A five-inch quadcopter needs an arm for each of its two rear motors. Measured from the craft's centre, x outward and y to the tail, the left motor's axis is at (100, 90) mm; the right side is its mirror image. The motor has four M3 screws on a 16 mm circle, and a 4.8 mm screw head in its middle that stands 1.1 mm out of its mounting face. Two flat plates, 5.5 mm apart, clamp the root, with M3 bolts at (7, 9) and (20.7, 20.7); their edge is about 101 mm from the motor's axis. The root fits the corner of a cross-shaped key whose bars are 3 mm wide, meet in 2 mm fillets and lie on both centre lines. A 5.7 mm screw head at (14.9, 31.7) lies in the same layer. Thrust is 15 N upward. Arms break in crashes and are replaced outdoors. 4,000 are needed a year.

I rout the arm from 5.5 mm phenolic laminate. All its holes are plain and go straight through, so one piece turned over serves the other side, and there is only one spare to carry.

Bending grows toward the root, so the width does too: about 9 mm near the motor, 12.4 mm at 92 mm from its axis, then about 16.5 mm at the outer bolt. The stress peaks at 92 mm: 15 x 92 / (12.4 x 5.5² / 6) = 22 MPa, which the laminate bears easily. The arm does flex about 4 mm at full thrust, taking a modulus of 8 GPa, so its effect on flight control must be tested.

The root's two inner faces stand 0.05 mm off the key, which squares the arm while it is bolted. Its flank clears the neighbouring screw head by about 1 mm, and still by half a millimetre as the arm is drawn straight out. A 6.5 mm hole under the motor clears the screw head there.

The model, in CadQuery:

```python
"""Rear arm, as it lies on the left.

The origin is on the motor's axis, at the arm's underside; x points outward along the arm, z up.
"""

import math
import cadquery as cq

ARM_T = 5.5
MOTOR_X = 100
REAR_Y = 90
REAR_SWEEP = 41
REAR_BOLTS = [(7, 9), (20.7, 20.7)]
MOTOR_PCD = 16  # 16 mm motor pattern, M3
M3_CLEAR = 3.2
ARM_HEAD = [(17.6, 4.3, 3), (7, 10.9, 2.5), (0, 9, 6), (-7, 11.2, 2)]
ARM_NECK = (-18, 4.4, 20)
REAR_SHANK = [(-92, 6.1, 40), (-106, 8.4, 4)]
RELIEF_D = 6.5
KEY_W = 3
KEY_PLAY = 0.05
ROOT = KEY_W / 2 + KEY_PLAY
REAR_ROOT = [(ROOT, 15, 2), (ROOT, ROOT, 2.5), (11.2, ROOT, 2)]


def polar(radius, degrees):
    return radius * math.cos(math.radians(degrees)), radius * math.sin(math.radians(degrees))


def across(corners):
    """The corners on the other side of an arm's axis, in running order."""
    return [(u, -v, r) for u, v, r in reversed(corners)]


def outline(corners):
    """A closed wire through the corners, each rounded by its own radius."""
    points = [cq.Vector(x, y) for x, y, _ in corners]
    arcs = []
    for k, (point, (_, _, radius)) in enumerate(zip(points, corners)):
        back = (points[k - 1] - point).normalized()
        ahead = (points[(k + 1) % len(points)] - point).normalized()
        half = math.acos(back.dot(ahead)) / 2
        run = radius / math.tan(half)
        middle = point + (back + ahead).normalized() * (radius / math.sin(half) - radius)
        arcs.append((point + back * run, middle, point + ahead * run))

    last = arcs[-1][2]
    wire = cq.Workplane("XY").moveTo(last.x, last.y)
    for k, (start, middle, end) in enumerate(arcs):
        assert (start - arcs[k - 1][2]).dot(points[k] - points[k - 1]) > 0, f"the radii at {corners[k - 1]} and {corners[k]} overlap"
        wire = wire.lineTo(start.x, start.y).threePointArc((middle.x, middle.y), (end.x, end.y))
    return wire.close()


def on_arm(corners, y, sweep):
    """Corners in the frame's x and y, as the left arm has them."""
    cos, sin = polar(1, sweep)
    local = [(c[0] - MOTOR_X, c[1] - y) for c in corners]
    return [(u * cos + v * sin, v * cos - u * sin, *c[2:]) for (u, v), c in zip(local, corners)]


MOTOR_HOLES = [polar(MOTOR_PCD / 2, 45 + 90 * k) for k in range(4)]

side = [*ARM_HEAD, ARM_NECK, *REAR_SHANK]
result = (
    outline(side + on_arm(REAR_ROOT, REAR_Y, REAR_SWEEP) + across(side))
    .extrude(ARM_T)
    .faces(">Z")
    .workplane(origin=(0, 0, ARM_T))
    .pushPoints(MOTOR_HOLES + on_arm(REAR_BOLTS, REAR_Y, REAR_SWEEP))
    .hole(M3_CLEAR)
    .pushPoints([(0, 0)])
    .hole(RELIEF_D)
)
```
